Under each motor of a quadcopter, two of these hold the motor's mounting to a 16 mm arm tube from below, 23.5 mm either side of the rotor's axis. The matching upper piece ends 0.2 mm above the tube's axis; two 2.5 mm screws come down through it, 11 mm to each side of the tube's axis, and reach 7.5 mm below that axis. The rotor lifts 12 N, so each cap takes 6 N, and 0.28 N m of motor torque tries to twist the pair; folded arms lie with their tubes 27.5 mm apart and carry the same mounting side by side. It works outdoors in dry weather, and 8,000 are needed a year.

The load is small, so the cap is sized by its screws and by the neighbour that it must pass when folded. It is moulded in PA6-GF30, in which screws can form their own thread, so no nuts are needed.

- Width is 27 mm, which leaves 0.5 mm to the mounting beside it when folded.
- Along the tube it is 5 mm thick, which leaves 1.5 mm of wall on each side of a 2 mm pilot hole at the split, and 1.2 mm at the far end.
- It starts 0.2 mm below the tube's axis. With the upper piece that makes a 0.4 mm gap, so the screws squeeze the tube before the halves meet.
- 3 mm of material lies under the tube.
- The screws bite over 7.3 mm.

The pilot holes run right through and open slightly away from the split, so the core pins draw; the outside has 1° of draft.

CAD program (build123d, mm):

```python
"""Clamp cap, drawn upside down: x runs along the tube's axis, and z points down from it."""

import math
from build123d import *

GAP = 22  # height of the closed clamp, half of it on each side of the tube's axis
PILOT = 2  # for 2.5 mm thread-forming screws
DRAFT, PIN_DRAFT = 1, 0.6
TUBE_D = 16
SPLIT = 0.4
CLAMP_W, CLAMP_T = 27, 5
CLAMP_ACROSS = 11
ON_FLOOR = (Align.CENTER, Align.CENTER, Align.MIN)


def cored_hole(d, depth):
    """What a core pin leaves: d wide at its end on z = 0, and opening upward."""
    with BuildPart() as pin:
        Cone(d / 2, d / 2 + depth * math.tan(math.radians(PIN_DRAFT)), depth, align=ON_FLOOR)
    return pin.part


hole = PILOT

with BuildPart() as half:
    with BuildSketch(Plane.XY.offset(SPLIT / 2)):
        RectangleRounded(CLAMP_T, CLAMP_W, 1)
    extrude(amount=(GAP - SPLIT) / 2, taper=DRAFT)
    Cylinder(TUBE_D / 2, 2 * CLAMP_T, rotation=(0, 90, 0), mode=Mode.SUBTRACT)
    with Locations((0, CLAMP_ACROSS), (0, -CLAMP_ACROSS)):
        add(cored_hole(hole, GAP / 2), mode=Mode.SUBTRACT)

result = half.part
```
